Our quadcopter holds its arms between two flat decks, whose facing sides are 37 mm apart. When it rolls or pitches hard, the decks try to shear past each other like the sides of a soft frame. Design the brace that stops this.

- Datum: the brace's centre, midway between the decks.
- Each deck has two 4.5 mm holes for M4 screws, 88 mm to either side of the centre. The upper deck is 2.5 mm thick, the lower 1.5 mm.
- The arm roots leave 190 mm of length.
- Load: up to 200 N of vertical shear from one end to the other, in either direction, with rotor vibration at about 60 Hz.
- It sits dry, under a shell. Every gram costs flight time.

We need 80 a year.

The load is pure shear over a long, low bay, so two crossed diagonals do the work and everything between them can go. I mill the cross as one flat profile, 8 mm thick, from 6061-T6.

The ends are posts 8 x 8 mm and 37 mm high. They fill the gap between the decks, and take an M4 thread 8 mm deep at top and bottom with 2 mm of metal round it.

The diagonals climb at 11.4 degrees and are 2.45 mm thick. If they share 200 N, each carries 100 / sin 11.4° = 505 N, or 26 MPa over 19.6 mm². Buckling decides the thickness: the half length of 86 mm holds about 900 N with pinned ends. The crossing halves the free length, which is why the bars meet there.

The windows have 3 mm corners for the cutter, and a 20 mm radius eases the waist. Overall length is 184 mm.

The part in FreeCAD (millimetres):

```python
"""Deck brace. A cross between two arm roots, screwed to both decks: with it they are one box that rolls and pitches stiffly"""

import math
import FreeCAD as App
import Part
from FreeCAD import Vector

PITCH = {2: 0.4, 2.5: 0.45, 3: 0.5, 4: 0.7, 5: 0.8}
ROOT_H = 37
BRACE_SPAN = 176
BRACE_T = 8
BRACE_BAR = 2.5
ROOT_THREAD = 8
Z = Vector(0, 0, 1)


def outline(*corners):
    """A polygon in the XZ plane through corners (x, z) or (x, z, radius)."""
    corners = [(*c, 0)[:3] for c in corners]
    bends = []
    for before, (x, z, r), after in zip(corners[-1:] + corners, corners, corners[1:] + corners[:1]):
        corner = Vector(x, 0, z)
        a, b = (Vector(c[0] - x, 0, c[1] - z).normalize() for c in (before, after))
        half = a.getAngle(b) / 2
        setback = r / math.tan(half)
        middle = corner + (a + b).normalize() * (r / math.sin(half) - r)
        bends.append((corner + a * setback, middle, corner + b * setback, r))
    edges = []
    for (start, middle, end, r), following in zip(bends, bends[1:] + bends[:1]):
        if r:
            edges.append(Part.Arc(start, middle, end).toShape())
        edges.append(Part.LineSegment(end, following[0]).toShape())
    return Part.Face(Part.Wire(edges))


def mirrored(half):
    """The whole of an outline whose half at +x is given from bottom to top."""
    return [*half, *[(-x, *rest) for x, *rest in half[::-1] if x]]


def quartered(quarter):
    """The whole of an outline whose upper quarter at +x is given from the side to the middle."""
    return mirrored([*[(x, -y, *rest) for x, y, *rest in quarter[::-1] if y], *quarter])


def across(face, width):
    """Extrudes a face to both sides of the XZ plane."""
    return face.translated(Vector(0, -width / 2, 0)).extrude(Vector(0, width, 0))


def rod(at, way, d, length):
    return Part.makeCylinder(d / 2, length, at, way)


def tapped(at, way, size, depth):
    """A blind thread, drilled three pitches deeper."""
    thread = rod(at, way, size, depth)
    drill = rod(at, way, size - PITCH[size], depth + 3 * PITCH[size])
    return thread.fuse(drill)


outer, inner, high, waist = (BRACE_SPAN + BRACE_T) / 2, (BRACE_SPAN - BRACE_T) / 2, ROOT_H / 2, 1.5
apex = (BRACE_BAR - waist) * inner / (high - waist)
part = across(outline(*quartered([(outer, high), (inner, high), (0, waist, 20)])), BRACE_T)
for way in (-1, 1):
    part = part.cut(across(outline((way * apex, 0, 3), (way * inner, BRACE_BAR - high, 3), (way * inner, high - BRACE_BAR, 3)), BRACE_T))
    for up in (-1, 1):
        part = part.cut(tapped(Vector(way * BRACE_SPAN / 2, 0, up * high), Z * -up, 4, ROOT_THREAD))

result = part
Part.show(result)
```
